Two idle cranks guide a shaking table in a warm chamber. The table grows up to 0.2 mm more than the distance between the crank shafts, and the cranks' throws never match exactly. Something between table and bearing has to yield, or the bearings are strained on every turn.

- Bearing: 40 mm outside, 12 mm high.
- Cup in the table: 47 mm bore, with a shoulder above that is open to 34 mm across. The shoulder is 13 mm above the bearing's lower face.
- From below, a flat ring, 37 mm inside, closes the cup level with the bearing's lower face.

The side load goes round with the crank at up to 400 rpm, up to about 220 N. The chamber reaches 65 °C; spills, detergent and ethanol may get there. Both bearing and part must stay put without adhesive. We build in 1,600 a year.

The room between bearing and cup is a ring 3.5 mm thick, and what fills it must yield by tenths of a millimetre. That is a rubber sleeve. EPDM stands the warmth, water and ethanol.

The sleeve is 39.65 mm inside and 47.35 mm outside, so its wall is 3.85 mm when free. Pressed in, it loses 0.35 mm, about 9%, and grips both bearing and cup by friction.

Below its lip the wall is 9 mm high, so the load spreads over 40 x 9 mm: 220 / 360 = 0.61 MPa, low for rubber.

At the top a 1 mm lip turns inward to 34 mm. It lies between the bearing and the cup's shoulder, so metal does not touch metal there either. The total height is 10 mm, so the free wall ends 3 mm above the closing ring: rubber keeps its volume and yields only where it can bulge. Pressed from a ring of 526 mm² into one of 478 mm², a wall that filled all 12 mm below the lip would grow to 12 x 526 / 478 = 13.2 mm, 1.2 mm more than the room, and the closing ring could not seat. The 9 mm grow to 9.9 mm and leave 2.1 mm free above the closing ring.

The lower end is fully open, so the core of the mould draws straight out.

The part in OpenSCAD (millimetres):

```openscad
// Idler damper.

$fn = 96;

RACE = 40;
WIDTH = 12;
LIP_D = 34;
DAMPER_D = 47;
DAMPER_LIP = 1;
DAMPER_SQUEEZE = 0.35;
DAMPER_ROOM = 3;  // left free above the closing ring, for the rubber to bulge into

bore = (RACE - DAMPER_SQUEEZE) / 2;
r = (DAMPER_D + DAMPER_SQUEEZE) / 2;
top = WIDTH + DAMPER_LIP;

// A half section of (r, z), revolved about z.
rotate_extrude()
    polygon([
        [bore, DAMPER_ROOM],
        [r, DAMPER_ROOM],
        [r, top],
        [LIP_D / 2, top],
        [LIP_D / 2, WIDTH],
        [bore, WIDTH]
    ]);
```
